This is the lower half of the watertight pod in a pool cleaner. It carries the battery. Datum: pod centre, z from the pool floor.

- Pod body, rim at z 94: outline 96 x 122, R12. Holes for 2.9 mm screws at (±34, ±66.8), (±53.8, ±40), (0, ±66.8); locating holes, 3.3 across, at (±48.6, 61.6). Its flange is 104.4 x 130.4, R16.2, 3 thick, with ears 7.6 across round these holes.
- Gasket: 2.5 mm cord, its middle 0.2 outside that outline.
- Battery: 70 x 112 x 19.4, underside at z 73. Its strap is fixed at (±39.8, 0, 94.4).
- Two M3 electrodes pass through the floor at (40, ±28); their terminals sit at z 79.
- Filter below, top at z 62. Suction lifts its bars with up to 70 N at each of (0, 0), (±40, 0), (0, ±52); stop them there.
- Water at 5 m depth, 50 kPa.
- 50,000 a year.

The cover is a tub with a flange, injection moulded in ABS. Its 3 mm floor spans 90 mm, so 50 kPa gives 0.4 x 0.05 x (90/3)² = 18 MPa at its long edges. A clogged filter's 70 N on the middle foot adds about 7 there. The foot 5 mm from each long edge bends some 18 mm of that edge with its own 70 N, and adds 6 x 70 x 5/(18 x 3²) = 13. That makes 38, only just under ABS's 40 or so, so the first covers must be tried at 50 kPa with all five feet loaded.

The gasket's groove is 1.9 deep, which squeezes the cord by 24%. The flange is 4.2 thick, so 2.3 mm remains under the groove. Two pegs on one side place the cover, but alone they don't make it fit one way: with the cover turned round, they pass outside the pod body's rounded corners by 0.1 mm, and all the screws still line up. So the cover's other two corners have an ear with a key each, 6 x 2 and 2.5 high, which stands 0.6 outside the pod body's flange. With the cover turned round, the keys land on the ears of the locating holes, which they are too long to enter, and hold that side 2.5 open.

Inside, twelve ribs with sloping tops lead the battery in and leave it 0.7 a side. Two bosses take the strap, two more the electrodes, with plain 3.3 mm bores.

Five feet reach down to z 62.5, half a millimetre over the filter's bars, and stop them when the screen clogs. The middle one is round, because the plastic enters the mould through it.

The model, in FreeCAD:

```python
"""Pod cover."""

import math
import FreeCAD as App
import Part
from FreeCAD import Vector

DRAFT = 1  # degrees, on walls along a mould's pull
RIB_DRAFT = 0.6  # on ribs, bosses and bores


def tan(degrees):
    return math.tan(math.radians(degrees))


def four(x, y):
    return [(x, y), (-x, y), (-x, -y), (x, -y)]


PILOT = {2.2: 1.7, 2.9: 2.3, 3.5: 2.8}  # cored holes for thread-forming screws
CLEAR = {2.2: 2.5, 2.9: 3.3, 3.5: 3.9}
BOSS = {2.2: 5.2, 2.9: 6.6, 3.5: 7.4}
POD = (96, 122)
POD_R = 12
POD_Z = 94
POD_FLOOR = 70
POD_WALL = 3
POD_SCREWS = four(34, 66.8) + four(53.8, 40) + [(0, 66.8), (0, -66.8)]
POD_PEGS = [(48.6, 61.6), (-48.6, 61.6)]  # they place the cover
POD_KEYS = [(48.6, -61.6, 45), (-48.6, -61.6, -45)]  # x, y, turn: they pass outside the pod body's flange, but land on its ears if the cover is turned round
KEY = (6, 2, 2.5)  # length, width and height; too long to enter the locating holes
COVER_FLANGE_T = 4.2
GASKET_OUT = 0.2
GROOVE = (3.2, 1.9)
PACK = (70, 112, 19.4)
PACK_PLAY = 0.7
STRAP_X = 39.8
STRAP_Z = 94.4
ELECTRODES = [(40, 28), (40, -28)]
ELECTRODE_Z = 79
POD_FEET = [(40, 0, 90), (-40, 0, 90), (0, 52, 0), (0, -52, 0)]  # x, y, turn: they hold the filter's bars down against the suction
SCREEN_Z = 62


def placed(shape, x, y, turn=0):
    """A copy of the shape, turned about z and then moved to x, y."""
    return shape.rotated(Vector(0, 0, 0), Vector(0, 0, 1), turn).translated(Vector(x, y, 0))


def post(d, z0, z1, draft=RIB_DRAFT):
    """A round post or hole, d across at z0, that narrows toward z1."""
    height = abs(z1 - z0)
    return Part.makeCone(d / 2, d / 2 - height * tan(draft), height, Vector(0, 0, z0), Vector(0, 0, math.copysign(1, z1 - z0)))


def turned(*profile):
    """A body of revolution about z from corners (radius, z)."""
    points = [Vector(r, 0, z) for r, z in profile]
    face = Part.Face(Part.makePolygon(points + points[:1]))
    return face.revolve(Vector(0, 0, 0), Vector(0, 0, 1), 360)


def pilot(screw, z0, z1):
    """The cored hole for a thread-forming screw that enters at z0, with its lead-in."""
    r, way = PILOT[screw] / 2, math.copysign(1, z1 - z0)
    return turned((0, z0), (screw / 2 + 0.1, z0), (r, z0 + 0.5 * way), (r - abs(z1 - z0) * tan(0.5), z1), (0, z1))


def rectangle(length, width, r, z):
    """The outline of a rectangle at height z, with round corners if r is not 0."""
    x, y = length / 2, width / 2
    if not r:
        points = [Vector(px, py, z) for px, py in four(x, y)]
        return Part.makePolygon(points + points[:1])
    arcs = [
        Part.makeCircle(r, Vector(cx, cy, z), Vector(0, 0, 1), 90 * i, 90 * (i + 1))
        for i, (cx, cy) in enumerate(four(x - r, y - r))
    ]
    ends = [
        (Vector(x - r, y, z), Vector(r - x, y, z)),
        (Vector(-x, y - r, z), Vector(-x, r - y, z)),
        (Vector(r - x, -y, z), Vector(x - r, -y, z)),
        (Vector(x, r - y, z), Vector(x, y - r, z)),
    ]
    edges = []
    for arc, (start, end) in zip(arcs, ends):
        edges += [arc, Part.makeLine(start, end)]
    return Part.Wire(edges)


def block(length, width, r, z0, z1, draft=DRAFT):
    """A block with round corners that narrows from z0 toward z1."""
    less = abs(z1 - z0) * tan(draft)
    sections = [
        rectangle(length - 2 * by, width - 2 * by, r - by if r else 0, z)
        for z, by in ((z0, 0), (z1, less))
    ]
    return Part.makeLoft(sections, True, True)


def across(width, *profile):
    """A side profile of corners (x, z), drawn out evenly along y."""
    points = [Vector(x, -width / 2, z) for x, z in profile]
    return Part.Face(Part.makePolygon(points + points[:1])).extrude(Vector(0, width, 0))


def pod_flange(z, thick):
    flange = block(POD[0] + 8.4, POD[1] + 8.4, POD_R + 4.2, z, z + thick)
    ear = post(BOSS[2.9] + 1, z, z + thick, DRAFT)
    places = POD_SCREWS + POD_PEGS + [(x, y) for x, y, _ in POD_KEYS]
    return flange.fuse([placed(ear, x, y) for x, y in places]).removeSplitter()


def gasket_line(more, z0, z1):
    return block(POD[0] + 2 * (GASKET_OUT + more), POD[1] + 2 * (GASKET_OUT + more), POD_R + GASKET_OUT + more, z0, z1, 0)


def tub(wall):
    body = block(POD[0] - 2 * wall, POD[1] - 2 * wall, POD_R - wall, POD_Z, POD_FLOOR + wall)
    bottom = [e for e in body.Edges if e.CenterOfMass.z < POD_FLOOR + wall + 0.01]
    return body.makeFillet(3.6 - wall, bottom)


def cradle_rib(length):
    """It runs from x = 0 out to the wall; its top slopes down to the battery, and leads it in."""
    floor = POD_FLOOR + POD_WALL
    rib = across(3, (0, floor - 1), (length, floor - 1), (length, floor + 14), (1.6, floor + 14), (0.15, floor + 10))
    return rib.common(block(40, 1.8, 0, floor - 1, floor + 14, RIB_DRAFT))


def make_pod_cover():
    floor = POD_FLOOR + POD_WALL
    groove = gasket_line(GROOVE[0] / 2, POD_Z, POD_Z - GROOVE[1])
    groove = groove.cut(gasket_line(-GROOVE[0] / 2, POD_Z, POD_Z - GROOVE[1]))

    cover = tub(0).fuse(pod_flange(POD_Z, -COVER_FLANGE_T)).removeSplitter()
    cover = cover.cut(tub(POD_WALL))
    cover = cover.cut(groove)
    hole = post(CLEAR[2.9], POD_Z, POD_Z - COVER_FLANGE_T)
    cover = cover.cut([placed(hole, x, y) for x, y in POD_SCREWS])

    peg = turned((0, POD_Z - 1), (1.5, POD_Z - 1), (1.5, POD_Z + 2), (1, POD_Z + 2.7), (0, POD_Z + 2.7))
    key = block(*KEY[:2], 0, POD_Z - 1, POD_Z + KEY[2], RIB_DRAFT)
    cover = cover.fuse([placed(peg, x, y) for x, y in POD_PEGS] + [placed(key, x, y, turn) for x, y, turn in POD_KEYS])

    straps = [(-STRAP_X, 0), (STRAP_X, 0)]
    boss = post(BOSS[2.9], floor - 1, STRAP_Z)
    cover = cover.fuse([placed(boss, x, y) for x, y in straps])
    bore = pilot(2.9, STRAP_Z, floor + 1)
    cover = cover.cut([placed(bore, x, y) for x, y in straps])

    side_rib = cradle_rib(10.5)
    ribs = [placed(side_rib, x, y, 0 if x > 0 else 180) for at in (42, 14) for x, y in four(PACK[0] / 2 + PACK_PLAY, at)]
    end_rib = cradle_rib(2.8)
    ribs += [placed(end_rib, x, y, math.copysign(90, y)) for x, y in four(20, PACK[1] / 2 + PACK_PLAY)]
    cover = cover.fuse(ribs)

    foot = block(8, 2.4, 0, POD_FLOOR + 1, SCREEN_Z + 0.5)
    feet = [placed(foot, x, y, turn) for x, y, turn in POD_FEET]
    feet.append(post(4.6, POD_FLOOR + 1, SCREEN_Z + 0.5, DRAFT))  # the middle foot, through which it is moulded
    cover = cover.fuse(feet)

    boss = post(7, floor - 1, ELECTRODE_Z)
    cover = cover.fuse([placed(boss, x, y) for x, y in ELECTRODES])
    bore = post(3.3, POD_FLOOR, ELECTRODE_Z)
    cover = cover.cut([placed(bore, x, y) for x, y in ELECTRODES])
    return cover.removeSplitter()


result = make_pod_cover()
Part.show(result)
```
